This part joins a palletizing robot to an existing steel stand. 200 are needed a year. Datum: centre of its top face.

- Stand: flat top, 1,000 × 1,000 mm, M20 threads at (±130, ±335), no access from below.
- Robot base: foot 830 mm square, with seven M24 screws and one M24 stud at (±365, ±285) and (±285, ±365). The screws are 55 mm long and pass a 4 mm washer and 27 mm of iron; the stud reaches as deep.
- Two pressed-in pins locate the base: a 20 mm shank at (−335, −335) and a 12 mm shank at (335, 335).
- Load: 22 kN m overturning and 12 kN m twisting in an emergency stop.
- Dusty hall, washed down at times.

Nothing can be reached from below, so the plate itself must hold the M24 threads. The screws project 55 − 27 − 4 = 24 mm, one diameter, and a 25 mm plate takes all of it. Tipping about the foot's edge, the farthest screw sees 22 kN m × 780 / 2,235,600 mm² = 7.7 kN, light work for M24 in S235.

The plate is plasma-cut to the stand's 1,000 mm square with 20 mm corner radii, then drilled, tapped and reamed in a jig. A 1 mm chamfer breaks the top edge.

The M20 screws pass 22 mm holes, countersunk at 90° to 41 mm, which leaves the top face flat. The pin holes are reamed through at 20 and 12 mm.

CAD program (CadQuery, mm):

```python
"""Floor plate."""

import cadquery as cq

PLATE_W, PLATE_T, PLATE_R = 1000, 25, 20
SIDES = (-1, 1)
CLEARANCE = {3: 3.4, 4: 4.5, 5: 5.5, 6: 6.6, 8: 9, 10: 11, 12: 13.5, 16: 17.5, 20: 22, 24: 25}
LEAD_IN = 1

ANCHORS = [(x * a, y * b) for a, b in ((365, 285), (285, 365)) for x in (1, -1) for y in SIDES]
BASE_PINS, DIAMOND_SHANK = [(x * 335, x * 335) for x in SIDES], 12  # a round pin and a diamond pin
PLATE_FIXINGS, PLATE_SINK = [(x * 130, y * 335) for x in SIDES for y in SIDES], 41  # for countersunk screws M20, ISO 10642, into the stand


def make_floor_plate():
    return (
        cq.Workplane("XY")
        .rect(PLATE_W, PLATE_W)
        .extrude(-PLATE_T)
        .edges("|Z")
        .fillet(PLATE_R)
        .faces(">Z")
        .edges()
        .chamfer(LEAD_IN)
        .pushPoints(ANCHORS)
        .hole(24)
        .pushPoints(BASE_PINS[:1])
        .hole(20)
        .pushPoints(BASE_PINS[1:])
        .hole(DIAMOND_SHANK)
        .pushPoints(PLATE_FIXINGS)
        .cskHole(CLEARANCE[20], PLATE_SINK, 90)
    )


result = make_floor_plate()
```
